This ring finishes the nose camera of a drone: it centres the lens in its barrel and closes the gap around it.

Depths are from the barrel's mouth. The barrel is ABS, 14 mm outside, with a bore of 11.2 mm at the mouth that narrows to 10.9 mm at 14.5 mm depth. The lens head is 8.6 mm across and 5 mm long. Its flat front rim must sit 0.5 mm deep. The glass is 4 mm across, and its centre lies 0.2 mm behind the rim. From that centre, keep the view free to 60° off the axis.

The camera is already in the barrel when the ring goes in from the front. It weighs 2 g and mustn't shift in a hard landing. 100,000 a year.

The ring has to set the lens in two directions, sideways and in depth, and then stay put. I mould it in ABS like the barrel, so one adhesive suits both, and glue it to barrel and lens.

A flange 11.8 mm across and 0.5 mm thick stops on the barrel's mouth and hides the joint. Behind it the body is 11.0 mm across, which leaves 0.1 mm a side for glue. It reaches 3.5 mm into the barrel, with a chamfered end to find the bore.

Inside, 8.8 mm gives the lens head 0.1 mm a side. A lip narrows the opening to 7.6 mm and overlaps the lens rim by 0.5 mm. It lies 1 mm behind the ring's face, so the rim rests 0.5 mm deep as asked. The lip opens forward to 8.8 mm. From the glass's centre the front edge then stands at 75° off the axis, clear of the view.

The model, in CadQuery:

```python
"""Camera bezel. Along z, with its face at z = 0."""

import cadquery as cq

BARREL_BORE = 11.2
BEZEL_PROUD = 0.5
BEZEL_L = 4
LENS_D = 8.6

r = BARREL_BORE / 2
bezel = (
    cq.Workplane("XZ")
    .polyline([
        (LENS_D / 2 + 0.1, 0), (r + 0.2, 0), (r + 0.3, -BEZEL_PROUD), (r - 0.1, -BEZEL_PROUD),
        (r - 0.17, -BEZEL_L + 0.3), (r - 0.4, -BEZEL_L),
        (LENS_D / 2 + 0.15, -BEZEL_L), (LENS_D / 2 + 0.1, -1), (LENS_D / 2 - 0.5, -1),
    ])
    .close()
    .revolve(360, (0, 0, 0), (0, 1, 0))
)

result = bezel
```
